Datum: the back faces of a lift mast's inner rails; x to the rear, y from the midline, mm.

- Joins the two rails, steadies a lift ram and anchors two chains.
- Rails: backs at x = 0, y = 190 to 245 on each side.
- Ram: a tube 75 thick, upright at (-47, 0).
- Chain anchors: M16 shanks at (11, ±75), each pulling up 9 kN.
- Hoses and leads pass through two rubber bushes, each for a 38 hole, at (11, ±116).
- A lifting plate passes in front. It reaches back to x = -75 outside y = ±56, and to x = -105 inside. The two side plates that carry it pass at y = 160 to 185 on each side, and reach back to x = -10.
- Other chains pass behind, at y = 184 to 216, from x = 34 on. A tie of the next frame passes at x = 70.
- 120 a year.

Chains pull up between the rails, so the tie bends like a beam, and the hose holes weaken it most. There the moment is 9 kN x (215 - 116) = 0.89 kN m. The plate is 68 wide less the 38 hole. At 40 thick that leaves 8,000 mm3 and 111 MPa, which suits S355. Plate of 25 would reach 285.

One plasma-cut plate does all three jobs. A tongue reaches forward round the ram, with a 77 hole that leaves 1 mm a side: enough to slip the ram in, and close enough to steady it. The tongue is 102 wide, so the lifting plate passes 5 away on each side and 6 in front.

Toward the rails the rear edge steps in to x = 27, which clears the passing chains by 7. The ends butt against the rail backs for welding. The holes are drilled in a jig, as their places set the chains.

The model, in build123d:

```python
"""Inner tie. Steadies the centre ram, and anchors the free-lift chains.

Here x counts from the truck's load axle: the rail backs, the brief's x = 0, are at x = 675.
"""

from build123d import *

SIDES = (-1, 1)  # near, far: the order of every pair of copies
CUT = Mode.SUBTRACT
CLEARANCE = {3: 3.4, 4: 4.5, 5: 5.5, 6: 6.6, 8: 9, 10: 11, 12: 13.5, 16: 17.5}  # ISO 273, medium


def paired(*points):
    """Each (x, y) on the near and on the far side."""
    return [(x, s * y) for x, y in points for s in SIDES]


RAIL_D = 130
RAIL_W = 55
RAIL_GAP = 5
MAST_X = 610
OUTER_Y = 365
MIDDLE_Y, INNER_Y, BRACKET_Y = (OUTER_Y - k * (RAIL_W + RAIL_GAP) for k in (1, 2, 3))
RAIL_BACK = MAST_X + RAIL_D / 2
HEAVY_TIE_T = 40
FREE_RAM_X = 628
SHEAVE_R = 58
CHAIN_SHEAVE_W = 40
HOSE_GROOVES = (11.5, 30)
FREE_CHAIN_Y = 75
SHEAVE_GAP = 0.3
HOSE_HOLE = 38
HOSE_OFF = [CHAIN_SHEAVE_W / 2 + SHEAVE_GAP + g for g in HOSE_GROOVES]  # of each hose from its chain
LARGE = (65, 45, 72, 53)
BARREL_T = 5


def outline(*points, mode=Mode.ADD):
    """A closed outline in the open sketch; a corner is (x, y) or (x, y, radius)."""
    face = Face(Wire.make_polygon([(x, y, 0) for x, y, *_ in points]))
    for x, y, *radius in points:
        if radius and radius[0]:
            face = face.fillet_2d(radius[0], [face.vertices().sort_by_distance((x, y, 0))[0]])
    add(face, mode=mode)


def symmetric(*points, mode=Mode.ADD):
    """An outline from its far half, mirrored about y = 0."""
    outline(*points, *[(x, -y, *r) for x, y, *r in reversed(points) if y], mode=mode)


def holes(d, points):
    with Locations(*points):
        Circle(d / 2, mode=CUT)


x = FREE_RAM_X + SHEAVE_R
with BuildPart() as p:
    with BuildSketch():
        symmetric((FREE_RAM_X - 52, 51, 45), (x - 34, 51, 8), (x - 34, 150, 12), (RAIL_BACK, 150), (RAIL_BACK, INNER_Y - 4), (702, INNER_Y - 4, 10), (702, 170), (x + 34, 150, 10))
        holes(LARGE[0] + 2 * BARREL_T + 2, [(FREE_RAM_X, 0)])
        holes(CLEARANCE[16], paired((x, FREE_CHAIN_Y)))
        holes(HOSE_HOLE, paired((x, FREE_CHAIN_Y + sum(HOSE_OFF) / 2)))
    extrude(amount=HEAVY_TIE_T)

result = p.part
```
